- Carries four battery packs in a drone's body, with straps round packs and tray together.
- Datum: centre of the tray.
- Packs: 195 mm long in x, 64 mm wide in y, side by side, 2.5 kg each. They stand on a 3 mm foam pad.
- Four posts below, tapped M3, at x = ±68, y = ±78 mm.
- Two straps, 20 mm wide, run in y at x = ±32.
- The tray goes in from above, through an opening 195 mm by 272 mm.
- Nothing may stand above its upper face, where the soft packs lie.
- Load: 10 kg at 3 g. Dry.
- 150 a year.

A flat plate is enough: the packs are stiff along their length and only need support beneath. It is 152 mm wide, short of the packs' ends, and 256 mm long, so four packs of 64 mm fill it exactly and the straps pull them together. It drops through the opening easily.

At 3 g the packs press with 294 N. Between the posts, where two 36 mm holes cut the width to 80 mm, the moment is about 1.6 N m. In 2 mm sheet this gives 1,610 / 53 mm³ = 30 MPa, little for 7075-T6. The four holes take off 23 g.

The screws are countersunk, so no head can press into a soft pack. The outline is laser-cut, and the screw holes are drilled and countersunk in a jig. Tumbling rounds the edges where the straps pass, and anodising follows.

The model, in build123d:

```python
"""Battery tray."""

from build123d import *

CLEAR = {3: 3.4, 4: 4.5}
SINK = {3: 6.8, 4: 9}  # for ISO 10642 heads
PACK = (195, 64, 91)  # 6S 22 Ah
TRAY = (152, 4 * PACK[1])
TRAY_T = 2
TRAY_POSTS = [(x, y) for y in (78, -78) for x in (68, -68)]

with BuildPart() as tray:
    with BuildSketch():
        RectangleRounded(*TRAY, 28)
        with GridLocations(64, 56, 2, 2):
            Circle(18, mode=Mode.SUBTRACT)
    extrude(amount=TRAY_T)
    with Locations([(x, y, TRAY_T) for x, y in TRAY_POSTS]):
        CounterSinkHole(CLEAR[3] / 2, SINK[3] / 2, counter_sink_angle=90)

result = tray.part
```
